On the rear of a robot's base, an unused 14 mm hose hole in a 2.7 mm steel plate has to be closed, and two 4 mm air tubes must be anchored at the same place. Measured from the hole's centre, the plate has M4 threads 22 mm to the left and right; a neighbouring screw head, 7 mm across, sits 34 mm to one side and 6 mm below, and the plate ends 25 mm below. The tubes are held by a bought tie mount with a 3 mm foot and one M5 × 10 screw, 10 mm above the centre, and may be tugged with 50 N among coolant splashes; 1,500 are needed a year.

The cover has to hold an M5 thread as well as close a hole, and that sets its thickness. The tie screw reaches 7 mm past the mount's foot, so 8 mm of aluminium takes all of it and keeps its tip off the steel plate. Bent sheet would need a separate nut behind it.

I mill it from 6061-T6 plate, 58 × 40 mm, with the four corners cut back. The half-length of 29 mm stays 1.5 mm clear of the neighbouring screw head. The M4 holes are 4.5 mm with 8 mm counterbores, 3 mm deep, which leave 5 mm under the heads; the heads stand 1 mm proud.

The flat back reaches 13 mm past the hole's edge above and below, but the M5 thread runs right through it, only 0.5 mm above that edge. The tie screw therefore goes in with thread sealant. The back itself is a dry joint, so its splash tightness is to be tested. Tumbling takes off the burrs, and black anodising protects the surface.

CAD program (CadQuery, mm):

```python
"""Port cover, drawn lying on its back.

The origin is the hole's centre on the plate's outer face; +Y is up on the robot, and +Z points away from the plate.
"""

import cadquery as cq

PORT_SCREWS = [(u, 0) for u in (-22, 22)]
PORT_COVER = [(-29, -9), (-13, -20), (13, -20), (29, -9), (29, 9), (13, 20), (-13, 20), (-29, 9)]
PORT_THICKNESS, PORT_SEAT = 8, 5

cover = (
    cq.Workplane("XY")
    .polyline(PORT_COVER)
    .close()
    .extrude(PORT_THICKNESS)
    .edges("|Z")
    .edges("<Y or >Y")
    .fillet(8)
    .edges("|Z")
    .edges("<X or >X")
    .fillet(5)
)

# Counterbored screw holes
cover = (
    cover.faces(">Z")
    .workplane(origin=(0, 0, 0))
    .pushPoints(PORT_SCREWS)
    .cboreHole(4.5, 8, PORT_THICKNESS - PORT_SEAT)
)

# M5 tapped hole, at its nominal diameter
cover = cover.faces(">Z").workplane(origin=(0, 0, 0)).pushPoints([(0, 10)]).hole(5)

result = cover
```
